On a breaker's Ø25 camshaft, this wheel lets pawls wind up the closing spring against 110 N m; 400 a year, greased, indoors. Angles count in the direction of turning, with the spring slack: two motor pawls, stroking 11 mm in turn and ending at −12°, must drive it through 194° and then idle, while a hand pawl starts at 39°. Measured from the wheel's mid-plane, one pawl tip spans 0.5 to 11.5 mm on the plain side and the other 4.5 to 15.5 mm on the hub side, where there also sit a latch roller (face at 11.5, radius 48, angle 28°, stud Ø10 × 23 with an M10 × 1 nut), an Ø8 cross pin at 22.5, and a one-way clutch, bore 35, width 17, from 33.5 outwards. On the plain side the hand pawl's lever swings on the camshaft, with its face at 13.5 and the Ø35 flange of its bush at 12.

Each pawl must push the wheel on by one tooth within 11 mm. At a tip radius of 70, a pitch of 7.5° is 9.2 mm, which leaves less than 2 mm for dropping in. There are 35 teeth, from 49° back to −206°: the first serve the hand pawl, and the last passes the motor's pawls after 194°. The rest of the rim is plain at the root radius of 65, so they idle there.

A width of 23 gives one pawl 11 mm of tooth and the other 7. On the narrower, 110 N m at 65 mm is 1700 N, or 48 MPa on a face 5 high.

Investment casting in 42CrMo4 gives teeth, plain sector and hub in one piece. Bore, clutch seat and stud hole are then machined true to the teeth, and the wheel is nitrided and blackened. A pocket 9 deep sinks the roller's nut and leaves 14 mm of web, so the stud ends flush. The hub is Ø40 up to the clutch, whose seat is 35.02 for a press fit.

The part in FreeCAD (millimetres):

```python
"""Ratchet wheel. Y = 0 is its mid-plane, with the hub toward -Y; angles count from +X toward +Z."""

from math import cos, radians, sin

import FreeCAD as App
import Part
from FreeCAD import Vector

press = 0.02  # what the clutch's seat is made over the clutch's bore
cam_d = 25
ratchet_y, ratchet_w, ratchet_r, ratchet_root, ratchet_hub_d, ratchet_teeth, cut_teeth, first_tooth = -51.5, 23, 70, 65, 40, 48, 35, 49
charged_angle = 198
catch_angle = -134
catch_r = 48
catch_pocket = (24, 9)
backstop_seat, backstop_edge = 35 + press, 0.8  # 35 n6, for a CSK35
SPRAG_W = 17
X, Y = Vector(1, 0, 0), Vector(0, 1, 0)


def polar(r, angle):
    return Vector(r * cos(radians(angle)), 0, r * sin(radians(angle)))


camshaft_pin_ys = (-143, -74, 20, 96)  # cross pins along the camshaft, from the same origin as ratchet_y; the second is this wheel's
ratchet_shoulder = camshaft_pin_ys[1] - 11 - ratchet_y
catch_hole = polar(catch_r, catch_angle - charged_angle)


def disc(d, start=-100, end=100, spot=Vector(0, 0, 0)):
    """A cylinder along Y, from start to end."""
    return Part.makeCylinder(d / 2, end - start, spot + Y * start, Y)


def rim(shape, d, y):
    """The circular edges of diameter d about the Y axis, at y."""
    return [
        e for e in shape.Edges
        if isinstance(e.Curve, Part.Circle)
        and abs(e.Curve.Radius - d / 2) < 1e-3
        and (e.Curve.Center - Y * y).Length < 1e-3
    ]


def ratchet_wheel_casting(stock):
    """The motor's pawls idle on the toothless sector once the spring is charged."""
    pitch = 360 / ratchet_teeth
    faces = [first_tooth - pitch * k for k in range(cut_teeth)]
    teeth = [polar(ratchet_root, first_tooth + pitch)] + [polar(r, angle) for angle in faces for r in (ratchet_r, ratchet_root)]
    side, hub = ratchet_w / 2 + stock, ratchet_hub_d / 2 + stock

    arc = Part.Arc(teeth[-1], Vector(0, 0, ratchet_root), teeth[0]).toShape()
    profile = Part.Face(Part.Wire(Part.makePolygon(teeth).Edges + [arc]))
    casting = profile.translated(Y * -side).extrude(Y * (2 * side))
    roots = [e for e in casting.Edges if any((e.CenterOfMass - root).Length < 1e-3 for root in teeth[2::2])]
    casting = casting.makeFillet(0.5, roots)

    casting = casting.multiFuse([
        disc(2 * hub, ratchet_shoulder - stock, 0),
        disc(backstop_seat + 2 * stock, ratchet_shoulder - SPRAG_W - stock, 0),
    ]).removeSplitter()
    casting = casting.makeFillet(1 + stock, rim(casting, 2 * hub, -side))
    casting = casting.makeFillet(backstop_edge + stock, rim(casting, backstop_seat + 2 * stock, ratchet_shoulder - stock))
    return casting


pin_y = camshaft_pin_ys[1] - ratchet_y
part = ratchet_wheel_casting(0)
part = part.makeChamfer(backstop_edge, rim(part, backstop_seat, ratchet_shoulder - SPRAG_W))
part = part.cut(disc(cam_d))
part = part.cut(disc(10, spot=catch_hole))  # 10 H7, for the stud of a KR22
part = part.cut(disc(catch_pocket[0], ratchet_w / 2 - catch_pocket[1], ratchet_w / 2, catch_hole))
part = part.cut(Part.makeCylinder(8 / 2, 200, Vector(-100, pin_y, 0), X))

result = part.removeSplitter()
Part.show(result)
```
